- Hangs a wheel's gearmotor under a robot's 2 mm deck.
- Datum: x = 0 at the gearbox's front face, outward positive; z = 0 at the deck's underside; y = 0 on the axle's line.
- Gearbox: 37 mm across, centre at z = −27, lying on the inward side. Six M3 threads, 3.5 mm deep, evenly spaced on a 31 mm circle round that centre, two of them level with it at y = ±15.5. The 12 mm shaft boss is at z = −34.
- Deck: 3.4 mm holes at x = −38 and −14, y = ±15, with screws from above. One person fits the drive and has no hand free to hold a nut.
- A spare deck hole at x = −26, y = 0 must stay open from below.
- The turning hub starts at x = 7. The floor is at z = −64, and 15 mm above it must stay free.
- The wheel pushes up with 37 N at x = 38.5. Stall torque is 0.5 N·m.
- Indoor use; 900 a year.

Two faces at right angles need only one bend. I laser cut 2 mm S355, bend it to a 2 mm inner radius and powder coat it. Aluminium of the same thickness would let the wheel lean three times as far.

The wheel load acts 37.5 mm from the upright's mid-plane. That is 1,390 N·mm, or about 63 MPa across the 33 mm of width left at the upper motor screws.

The upright ends in a 20 mm radius round the gearbox's centre. It covers all six screws and stops at z = −47, 17 mm above the floor. The boss passes through a 12.5 mm hole. Through 2 mm of steel, an M3 × 5 screw still gets 3 mm of thread.

The deck flange has four 4.2 mm holes for press-in M3 nuts, so no loose nut has to be held. A 22 mm window leaves the spare deck hole open.

CAD program (CadQuery, mm):

```python
"""Motor bracket. The flange's top lies on z = 0, the gearbox seats on x = 0."""

import math
import cadquery as cq

M2_5 = 2.5
M3 = 3
CLEAR = {M2_5: 2.9, M3: 3.4}
CLINCH_SHANK = (4.2, 0.9)
DECK_T = 2
LOWER_Z = 66  # top of the lower deck
WHEEL_R = 30
MOTOR_FACE = 81  # from the robot's centre
SHAFT_OFFSET = 7
FACE_CIRCLE = 31
FACE_SCREWS = 6
BRACKET_W, BRACKET_T, BRACKET_R, BRACKET_BACK, BOSS_HOLE = 40, 2, 2, 37, 12.5
BRACKET_HOLES = [(r, side * 15) for r in (43, 67) for side in (1, -1)]
BRACKET_WINDOW_AT, BRACKET_WINDOW = 55, 22  # leaves one of the deck's spare holes free, at the front wheel
MOTOR_DROP = LOWER_Z - DECK_T - WHEEL_R - SHAFT_OFFSET  # the gearbox's axis under the deck


def polar(radius, angle):
    return radius * math.cos(math.radians(angle)), radius * math.sin(math.radians(angle))


FACE_HOLES = [(x, SHAFT_OFFSET + y) for x, y in (polar(FACE_CIRCLE / 2, 360 / FACE_SCREWS * k) for k in range(FACE_SCREWS))]

back, outer = BRACKET_BACK - MOTOR_FACE, BRACKET_R + BRACKET_T
bracket = (
    cq.Workplane("XZ")
    .moveTo(back, 0)
    .lineTo(back, -BRACKET_T)
    .lineTo(-BRACKET_R, -BRACKET_T)
    .tangentArcPoint((0, -BRACKET_T - BRACKET_R), relative=False)
    .lineTo(0, -MOTOR_DROP)
    .lineTo(BRACKET_T, -MOTOR_DROP)
    .lineTo(BRACKET_T, -outer)
    .tangentArcPoint((BRACKET_T - outer, 0), relative=False)
    .close()
    .extrude(BRACKET_W / 2, both=True)
    .edges("|Z")
    .edges("<X")
    .fillet(outer)
)
bracket = bracket.union(
    cq.Workplane("YZ", origin=(0, 0, -MOTOR_DROP)).circle(BRACKET_W / 2).extrude(BRACKET_T)
)
bracket = bracket.cut(
    cq.Workplane("YZ", origin=(0, 0, -MOTOR_DROP - SHAFT_OFFSET))
    .circle(BOSS_HOLE / 2)
    .pushPoints(FACE_HOLES)
    .circle(CLEAR[M3] / 2)
    .extrude(BRACKET_T)
)
bracket = bracket.cut(
    cq.Workplane("XY")
    .pushPoints([(r - MOTOR_FACE, y) for r, y in BRACKET_HOLES])
    .circle(CLINCH_SHANK[0] / 2)  # for clinch nuts
    .extrude(-BRACKET_T)
)
bracket = bracket.cut(
    cq.Workplane("XY")
    .center(BRACKET_WINDOW_AT - MOTOR_FACE, 0)
    .circle(BRACKET_WINDOW / 2)
    .extrude(-BRACKET_T)
)

result = bracket
```
